This piece carries a planetary gear motor on the iron housing of a solar tracker drive, and has to be tight to IP65. z = 0 is the housing's face, positive toward the motor.

- Housing: bore 90, free for 10 mm; four M8 threads at 88 × 78; a 10 mm dowel, 59 mm above the axis, standing 9 mm out. O-ring 94 × 2 on the face.
- Ring gear from z = 20: 90 outside, 69.9 over its tooth tips. On an 82 circle it has six M4 threads and, midway between them, six 5 mm spring pins that stand 5.5 mm out of it.
- Output shaft's bearing: 62 × 12, z = −2 to 10, held both ways. A disc of 60.6 on that shaft turns from z = 14 outward, and widens to 68 at z = 24.
- Tubular shell from z = 10: bore 91.6, outside 95, sealed by an O-ring 88 × 2.

The reaction torque is up to 790 N·m. The M8 screws must be reached beside the shell. Yearly need: 5,000.

Torque passes from the ring's pins into this flange and on to the dowel and screws, while the same piece centres a bearing, a gear and a shell. I make it one C45 forging, turned from both sides, drilled and coated black.

The plate is 10 mm thick and 102 across, with five ears for the screws and the dowel, so the screw heads clear the shell. If the dowel took all of the torque, it would carry 790 / 0.059 = 13.4 kN, about 150 MPa on its 9 mm of bearing length. Its hole is 10.2, since the spigot, 89.94 × 5, does the centring.

Behind the plate a boss of 91.45 fills the shell's end and has the O-ring's groove, 2.65 wide and 1.525 deep, which leaves the O-ring 1.6 up to the shell's bore. At z = 20 a pilot of 69.84, 3 mm long, centres the ring on its tooth tips. The bearing rests on a step of 58 mm bore, with a circlip groove behind it. Past that, the 62 mm bore clears the turning disc.

The part in CadQuery (millimetres):

```python
"""Motor flange. y points down, so the dowel above the axis lies at -y."""

import math
import cadquery as cq

NOSE_Y = 168
PAD_SCREWS = (88, 78)
PAD_DOWEL = (10, 20)
PAD_DOWEL_R = 59
SHAFT_BEARING = (40, 62, 12)  # 61908
END_CAP = (90, 10)
PLANET_FORM = dict(module=1, pressure=25, shift=-0.2)
RING = dict(PLANET_FORM, teeth=72, tip=37.05, root=34.95)  # the hollow of the ring
SHELL_SEAT_R = 45.8
BODY_R = SHELL_SEAT_R - 0.075
FACE_ORING = (94, 2)
ORING_GROOVE = (2.65, 1.6)  # wide, deep from the surface that the O-ring seals against
MOTOR_FLANGE_R, MOTOR_FLANGE_T, MOTOR_SPIGOT, MOTOR_BOSS, GEAR_PILOT, EAR_R = 51, 10, 5, 20, 3, 7.5
RING_SCREW_R = 41
RING_SCREWS = 6
RING_PIN, RING_PIN_DEPTHS = (5, 12), (5.5, 7.5)  # in the flange and in the ring
SHAFT_BEARING_Y = NOSE_Y - 2


def polar(r, degrees):
    return r * math.cos(math.radians(degrees)), r * math.sin(math.radians(degrees))


def circle_of(r, count, start=0):
    return [polar(r, start + 360 * k / count) for k in range(count)]


def revolved(corners):
    """A round piece from its half section (r, z), revolved about z."""
    return cq.Workplane("XZ").polyline(corners).close().revolve(360, (0, 0), (0, 1))


PAD_HOLES = [(u * PAD_SCREWS[0] / 2, v * PAD_SCREWS[1] / 2) for u in (-1, 1) for v in (-1, 1)]
PAD_PIN = (0, -PAD_DOWEL_R)

CAP_R = END_CAP[0] / 2
RING_HOLES, RING_PINS = circle_of(RING_SCREW_R, RING_SCREWS), circle_of(RING_SCREW_R, RING_SCREWS, 180 / RING_SCREWS)
PILOT_R = RING["root"] - 0.03  # centres on the tips of the ring's teeth
FACE_GROOVE_R = (FACE_ORING[0] + FACE_ORING[1]) / 2
BORE_CLIP = (65, 2.15)  # groove for DIN 472 62 x 2


def oring_groove(start):
    """The corners of a groove for the shell's O-ring, with rising z."""
    floor = SHELL_SEAT_R - ORING_GROOVE[1]
    return [(BODY_R, start), (floor, start), (floor, start + ORING_GROOVE[0]), (BODY_R, start + ORING_GROOVE[0])]


FLANGE_GROOVE_Z = MOTOR_FLANGE_T + 1.8
SHAFT_SEAT_R, SHAFT_SEAT_Z, SHAFT_CLIP_Z = SHAFT_BEARING[1] / 2, SHAFT_BEARING_Y - NOSE_Y, SHAFT_BEARING_Y + SHAFT_BEARING[2] - NOSE_Y
MOTOR_FLANGE_FRONT = [(CAP_R - 0.53, -MOTOR_SPIGOT), (CAP_R - 0.03, 0.5 - MOTOR_SPIGOT), (CAP_R - 0.03, 0)]
MOTOR_FLANGE_BACK = [(BODY_R, MOTOR_FLANGE_T), *oring_groove(FLANGE_GROOVE_Z), (BODY_R, MOTOR_BOSS - 0.5), (BODY_R - 0.5, MOTOR_BOSS), (PILOT_R, MOTOR_BOSS), (PILOT_R, MOTOR_BOSS + GEAR_PILOT - 0.5), (PILOT_R - 0.5, MOTOR_BOSS + GEAR_PILOT)]
MOTOR_FLANGE_BORE = [(SHAFT_SEAT_R + 0.7, MOTOR_BOSS + GEAR_PILOT), (SHAFT_SEAT_R, MOTOR_BOSS + GEAR_PILOT - 0.7), (SHAFT_SEAT_R, SHAFT_CLIP_Z + BORE_CLIP[1]), (BORE_CLIP[0] / 2, SHAFT_CLIP_Z + BORE_CLIP[1]),
                     (BORE_CLIP[0] / 2, SHAFT_CLIP_Z), (SHAFT_SEAT_R, SHAFT_CLIP_Z), (SHAFT_SEAT_R, SHAFT_SEAT_Z), (SHAFT_SEAT_R - 2, SHAFT_SEAT_Z), (SHAFT_SEAT_R - 2, -MOTOR_SPIGOT)]
PAD_PIN_HOLE = PAD_DOWEL[0] + 0.2


def ear_root(edge):
    """Whether an upright edge lies where an ear meets the round flange."""
    c = edge.Center()
    return abs(math.hypot(c.x, c.y) - MOTOR_FLANGE_R) < 0.01 and abs(c.y) > 1


def motor_flange_plate():
    plate = cq.Workplane("XY").circle(MOTOR_FLANGE_R).extrude(MOTOR_FLANGE_T)
    width = 2 * (EAR_R + 0.5)
    for u, v in [*PAD_HOLES, PAD_PIN]:
        ear = (
            cq.Workplane("XY")
            .center(0.9 * u, 0.9 * v)
            .slot2D(0.2 * math.hypot(u, v) + width, width, math.degrees(math.atan2(v, u)))
            .extrude(MOTOR_FLANGE_T)
        )
        plate = plate.union(ear)
    return plate.edges("|Z").filter(ear_root).fillet(7)


face_groove = (
    cq.Workplane("XY")
    .circle(FACE_GROOVE_R + ORING_GROOVE[0] / 2)
    .circle(FACE_GROOVE_R - ORING_GROOVE[0] / 2)
    .extrude(ORING_GROOVE[1])
)

flange = (
    motor_flange_plate()
    .union(revolved([(0, -MOTOR_SPIGOT), *MOTOR_FLANGE_FRONT, *MOTOR_FLANGE_BACK, (0, MOTOR_BOSS + GEAR_PILOT)]))
    .cut(revolved([(0, MOTOR_BOSS + GEAR_PILOT), *MOTOR_FLANGE_BORE, (0, -MOTOR_SPIGOT)]))
    .cut(face_groove)
    .copyWorkplane(cq.Workplane("XY", origin=(0, 0, MOTOR_BOSS)))
)
for places, d in ((PAD_HOLES, 9), ([PAD_PIN], PAD_PIN_HOLE), (RING_HOLES, 4.3)):
    flange = flange.pushPoints(places).hole(d)
flange = flange.pushPoints(RING_PINS).hole(RING_PIN[0], RING_PIN_DEPTHS[0])

result = flange
```
